The water bucket that comes with our sauna is a ring of twelve upright wooden segments. One of them is longer and forms the handle; the other eleven are this part, so 3,300 a year.

Datum is the bucket's foot and its axis. The finished bucket is 150 mm high. Two steel hoops, 16 mm wide and 270 mm in inside diameter, start 24 and 100 mm above the foot and are nailed with 12 mm nails through 1 mm strap. A twelve-sided base, 248 mm across flats and 12 mm thick, floats with its underside 10 mm up. It carries a plastic liner, 236 mm in diameter at the top, holding 5 litres.

The bucket stands on a hot bench, gets splashed, then dries out for days. The wood will shrink, and the base must neither fall out nor force the joints open.

Each segment covers 30°, so both edges are bevelled 15° and glued to their neighbours. Pine with its grain upright keeps the height stable, and the shrinkage goes round the ring.

The outside follows the hoops' 135 mm radius, so the straps bear evenly. The inside is flat, 120 mm from the axis. It clears the liner by 2 mm and keeps the moulder's cutters simple. The stave is 15 mm thick in the middle, so a nail that reaches 11 mm in doesn't come through.

A groove 12.2 mm wide holds the base. It is cut to 125.5 mm from the axis, so the base enters by 4 mm and has 1.5 mm left for when the ring shrinks. Behind it 9.5 mm of wood remains in the middle and about 5 mm at the edges.

That 1.5 mm isn't enough for just any pine. Flat-sawn staves shrink about 0.3% in width for each point of moisture lost, so from 12% down to 4% in the heat the ring closes in by 2.4%, or 3 mm on the radius. The base is plywood and hardly shrinks, so it would be 1.5 mm too big and force the joints open. The staves are therefore quarter-sawn, with the growth rings square to the flat face, and dried to 8% before they are moulded: four points at 0.2% take 1 mm, which leaves 0.5 mm. The handle segment's designer is asked for the same wood, since that segment is part of the ring.

A 150 mm piece is short to feed safely, so two are moulded as one length, grooved and cut apart.

The model, in CadQuery:

```python
"""Stave. The bucket's axis is x; the stave lies toward -z, round outside and flat inside, with a groove for the base."""

from math import cos, radians, sin, tan
import cadquery as cq

FIT = 0.2
BUCKET_R = 135
BUCKET_H = 150
STAVES = 12
STAVE_T = 15
# Quarter-sawn pine, growth rings square to the flat face, dried to 8% before moulding: the ring then closes in by 1 mm, within BASE_ROOM
CROZE_Z, BASE_T, BASE_APOTHEM, BASE_ROOM = 10, 12, 124, 1.5  # the base floats, so that the staves can shrink

half_angle = radians(180 / STAVES)
inner = BUCKET_R - STAVE_T
inner_half = inner * tan(half_angle)
outer_half = BUCKET_R * sin(half_angle)
outer_z = -BUCKET_R * cos(half_angle)

stave = (
    cq.Workplane("YZ")
    .moveTo(-inner_half, -inner)
    .lineTo(-outer_half, outer_z)
    .threePointArc((0, -BUCKET_R), (outer_half, outer_z))
    .lineTo(inner_half, -inner)
    .close()
    .extrude(BUCKET_H)
)

groove = (
    cq.Workplane("XY")
    .center(CROZE_Z + BASE_T / 2, 0)
    .rect(BASE_T + FIT, 2 * BUCKET_R)
    .extrude(-(BASE_APOTHEM + BASE_ROOM))
)

result = stave.cut(groove)
```
